- The threaded mouth through which a drone's 10-litre pesticide tank is filled.
- Datum: the tank's face round the opening, on the opening's axis; heights outwards, mm.
- Tank: HDPE with a 3 mm wall and a rough moulded surface. A stub 4 high and 108 across surrounds a 98 hole.
- Cap: 109 bore with a right-handed thread of 5 pitch for a 112 crest, cut from height 7 to 28.
- Cap's foam seal: 110 outside, 97 inside, 3 thick. Its free underside is at 29 when the cap is down, and it wants a third of squeeze.
- A loose ring for the cap's tether, 109.4 bore and 3.6 high, lies round the stub. It must turn freely but never come off.
- The joint to the tank must stay tight for life, and no rim may block pouring.
- 3,000 a year.

The thread and sealing lip need accuracy that the tank's own surface lacks, so the neck is a separate injection moulding. It is HDPE like the tank, because the joint is a spin weld and polyethylene does not glue well.

The foot is a flat ring 3 mm wide on the stub. A pilot of 97.9 mm enters the 98 mm hole by 3 mm and centres the neck while it spins. A rebate of 2 × 1.5 mm round the foot takes the weld flash. A weld that sinks 0.5 mm presses out 3 × 0.5 = 1.5 mm² of flash all round, and the rebate then still has 2 × 1 = 2 mm² of room. A rebate of 1 × 0.8 mm is too small: the foot is then 4 mm wide and sheds 2 mm² into 1 × 0.3 = 0.3 mm², and the rest comes out at the tether ring and may jam it. The rebate reaches 0.7 mm higher than the underside of the flange's rim, which thins the flange's root. The flange is therefore 1.5 mm thick at its rim, as 1 mm there leaves a root of only 0.8 mm. The root is now 1.3 mm thick, and the flange stays at least 0.3 mm clear of the cap's rim.

The lip stands at 30 mm and squeezes the 3 mm seal by 1 mm. Two turns of thread, 112 × 5, start at 14 mm. The wall is 3.5 mm at the lip, which leaves a 101 mm mouth. The pilot narrows the way to 94 mm. Once the weld has sunk 0.5 mm, the pilot reaches 3.5 mm into the 3 mm wall, so its rim stands at most 0.5 mm proud inside the tank, too little to block pouring.

Just above the weld, a flange 112 mm across traps the tether ring. It starts at 4.8 mm, so the 3.6 mm ring has 1.2 mm of play, and some of it remains after the weld has sunk a little.

The model, in build123d:

```python
"""Filler neck."""

import math
from collections import namedtuple
from build123d import *

TANK_WALL = 3
NECK_D, NECK_H = 108, 30
ThreadForm = namedtuple("ThreadForm", "frame core_r deep play pitch start turns mouth relief")
NECK_THREAD = ThreadForm(Plane.XY, core_r=NECK_D / 2, deep=2, play=0.5, pitch=5, start=14, turns=2, mouth=7, relief=28)
THREAD_LAND = 1.5
Z = Vector(0, 0, 1)


def tan(degrees):
    return math.tan(math.radians(degrees))


def outline(plane, points, radius=0):
    with BuildSketch(plane) as sketch:
        Polygon(*points, align=None)
        if radius:
            fillet(sketch.vertices(), radius)
    return sketch.sketch


def turned(points, at=(0, 0, 0), along=Z, mode=Mode.ADD):
    """A profile of (radius, height) points revolved about an axis, at one place or at a list of places."""
    frame = Plane((0, 0, 0), z_dir=along)
    with BuildPart() as feature:
        revolve(outline(Plane(frame.origin, x_dir=frame.x_dir, z_dir=-frame.y_dir), points), Axis(frame.origin, along))
    with Locations(*(at if isinstance(at, list) else [at])):
        add(feature.part, mode=mode)


def thread_turns(form, start, turns, play=0):
    """A right-handed 60-degree thread, turn by turn. Its middle starts on the frame's x."""
    back, crest = form.core_r - 0.3, form.core_r + form.deep + play
    foot = THREAD_LAND / 2 + (crest - back) * tan(30)
    with BuildPart() as turn:
        with BuildLine() as path:
            Helix(form.pitch, form.pitch, form.core_r)
        sweep(outline(Plane.XZ, [(back, -foot), (crest, -THREAD_LAND / 2), (crest, THREAD_LAND / 2), (back, foot)]), path.wire(), is_frenet=True)
    return [form.frame.offset(start + k * form.pitch).location * turn.part for k in range(turns)]


def outside_thread(form):
    return thread_turns(form, form.start, form.turns)


NECK_WALL = 3.5
NECK_SEAT = 5
STUB_H = 4
FLASH_TRAP = (2, 1.5)  # a rebate round each weld, wide and high
FLANGE_Z = 4.8  # the underside of the flange's rim, lower than the rebate's roof


def tank_neck(form, mouth, foot):
    """A threaded neck with a pilot, to be spin-welded onto its stub."""
    r, inward, (wide, high) = form.core_r, math.copysign(1, foot - mouth), FLASH_TRAP
    pilot, end, trap = r - NECK_SEAT - 0.05, foot + inward * TANK_WALL, foot - inward * high
    with BuildPart() as neck:
        turned([(r, mouth), (r, trap), (r - wide, trap), (r - wide, foot), (pilot, foot), (pilot - 0.1, end), (pilot - 2, end), (pilot - 1.9, foot - 2.5 * inward), (r - NECK_WALL - 0.4, foot - 3 * inward), (r - NECK_WALL, mouth)])
        add(outside_thread(form))
    return neck.part


core, roof = NECK_THREAD.core_r, STUB_H + FLASH_TRAP[1]
root, crest = core - 1, core + NECK_THREAD.deep
with BuildPart() as neck:
    add(tank_neck(NECK_THREAD, NECK_H, STUB_H))
    # keeps the neck ring, and leaves the rebate open
    turned([(core, FLANGE_Z), (crest, FLANGE_Z), (crest, FLANGE_Z + 1.5), (root, FLANGE_Z + 2.3), (root, roof), (core, roof)])

result = neck.part
```
